- A free-running wheel under the nose of a robot vacuum; it swivels with its fork.
- Datum: the middle of its axle, a fixed 3 mm steel pin 13 mm above the floor.
- The fork's cheeks stand 14.9 mm apart at the axle. The round head of the swivel's stem hangs 15.9 mm above the datum.
- Load: a few newtons in normal running, 19 N when the drive wheels lose the floor.
- Speed: 0.3 m/s, about 220 rpm, with frequent swivelling on the spot.
- Floors: tile, parquet, carpet; damp, hair and fine grit. No lubrication by the owner.
- Needed: 150,000 a year.

With the axle 13 mm up, the wheel must be about 26 mm across. What remains is to make it turn without grease and swivel without scrubbing.

Acetal runs dry on a steel pin, so no bush is needed, and it is injection moulded in one piece, between two mould halves that part at the crown.

- The tread is crowned: about 0.7 mm lower in radius at its edges, which are rounded. It touches a hard floor near its middle and turns on the spot easily.
- It is 14 mm wide, leaving about 0.4 mm to each cheek, and the width spreads the load on carpet.
- Both sides are cored to a 2.4 mm web between a 7 mm hub and a rim 2 to 3 mm thick. A solid disc would sink and go out of round as it cools.
- The bore tapers from 3.3 mm at each face to 3.15 in the middle. This is the draft for the core pins, and it leaves the pin 0.15 mm of play.

CAD program (CadQuery, mm):

```python
"""Caster wheel, drawn lying on its side: the origin is the middle of the axle, which runs along z."""

import math

import cadquery as cq

DRAFT = 0.6  # degrees a side on hidden walls
CASTER_D = 26
CASTER_W = 14


def turned(*profile):
    """The profile (r, z) revolved about an upright axis."""
    return cq.Workplane("XZ").polyline(profile).close().revolve(360, (0, 0, 0), (0, 1, 0))


r, half = CASTER_D / 2, CASTER_W / 2

# The tread slopes to a crown in the middle, rounded by an arc tangent to both slopes
crown_r = 20
slope = math.atan(0.8 / half)
tangent = crown_r * math.tan(slope)
crown_x, crown_z = r - tangent * math.sin(slope), tangent * math.cos(slope)
crown_top = r - crown_r * (1 / math.cos(slope) - 1)

wheel = (
    cq.Workplane("XZ")
    .moveTo(0, -half)
    .lineTo(r - 0.8, -half)
    .lineTo(crown_x, -crown_z)
    .threePointArc((crown_top, 0), (crown_x, crown_z))
    .lineTo(r - 0.8, half)
    .lineTo(0, half)
    .close()
    .revolve(360, (0, 0, 0), (0, 1, 0))
    .faces("<Z or >Z")
    .edges()
    .fillet(1.5)
)

# Drafted pocket around the hub, and half of the axle hole
web = 1.2
pocket_draft = (half - web) * math.tan(math.radians(DRAFT))
hole_draft = half * math.tan(math.radians(DRAFT))
pocket = turned(
    (7 / 2, half),
    (CASTER_D / 2 - 3, half),
    (CASTER_D / 2 - 3 - pocket_draft, web),
    (7 / 2 + pocket_draft, web),
)
hole = turned((0, half), (3.3 / 2, half), (3.3 / 2 - hole_draft, 0), (0, 0))

for tool in (pocket, hole):
    wheel = wheel.cut(tool).cut(tool.mirror("XY"))

result = wheel
```
